Rain must stay out of a drone's battery bay, whose hatch is opened at every flight. Design the seal between the hatch's flat frame and the flat rim below it.

When latched, the two faces stand 4 mm apart; play in the latches can make that 4.5 mm. The bay's opening is 260 mm long and 104 mm wide, with 6 mm corner radii, and must stay clear for the battery. Measured from its centre, two 5 mm latch pins pass through the faces 56 mm forward and 63 mm to each side. An M4 screw passes 141 mm aft on the centreline. All three go through holes in the rim that would let water in.

The flat land is at least 7 mm wide all round, and reaches 8 mm from the centre of each hole. One hand must be able to press the hatch shut. Temperature 0 to 40 °C; 100 seals a year.

Soft foam closes an uneven gap with little force. It must be closed-cell, such as EPDM: open cells squeezed by only a third would soak up the rain and pass it on. At 6 mm free thickness it is squeezed by a third in the 4 mm gap, and still by a quarter when the latches' play opens it to 4.5 mm.

The hand's force sets the width. A 6 mm band round the opening covers about 4,400 mm², so every 10 kPa in the foam costs 44 N. A band of twice that width would double it, and would not fit the land.

The pins and the screw lie outside this band. I add a 15 mm eye round each, with a 6.4 mm hole, so the rim's three holes are sealed as well. The eyes merge with the band and keep the seal in one piece, which is easy to place and bond. They add about 380 mm², so the whole seal costs 48 N for every 10 kPa. A foam that needs no more than 25 kPa when squeezed by a third keeps the hand's push to 120 N.

The shape is flat, so it is cut from sheet by laser, without a die to pay for at 100 a year.

The model, in FreeCAD:

```python
"""Hatch gasket. Narrow, so that a hand can press it home; an eye goes round each latch hole and the hatch screw's hole in the rim.

x runs aft from the drone's nose and z up from the ground: the opening's centre lies at x = 294, y = 0, and the middle of the gap at z = 280."""

import FreeCAD as App
import Part
from FreeCAD import Vector

HATCH_Z = 282
GASKET_T, GASKET_W, HATCH_GAP = 6, 6, 4  # the foam is squeezed by a third, and by a quarter with the latches' play
RIM_TOP = HATCH_Z - HATCH_GAP
RIM_OPENING = (164, 424)
HATCH_LATCH = (238, 63)
HATCH_SCREW_X = 435
BATTERY = (250, 100, 98)

z0 = RIM_TOP + HATCH_GAP / 2 - GASKET_T / 2


def rim_opening(grow=0):
    length = RIM_OPENING[1] - RIM_OPENING[0] + 2 * grow
    width = BATTERY[1] + 4 + 2 * grow
    box = Part.makeBox(length, width, GASKET_T, Vector(RIM_OPENING[0] - grow, -width / 2, z0))
    corners = [e for e in box.Edges if e.BoundBox.ZLength > GASKET_T / 2]
    return box.makeFillet(6 + grow, corners)


def discs(radius):
    return [Part.makeCylinder(radius, GASKET_T, Vector(x, y, z0)) for x, y in eyes]


eyes = [*[(HATCH_LATCH[0], s * HATCH_LATCH[1]) for s in (1, -1)], (HATCH_SCREW_X, 0)]
gasket = rim_opening(GASKET_W).multiFuse(discs(7.5)).removeSplitter()  # at its free thickness
for hole in discs(3.2):
    gasket = gasket.cut(hole)
gasket = gasket.cut(rim_opening()).removeSplitter()

result = gasket
Part.show(result)
```
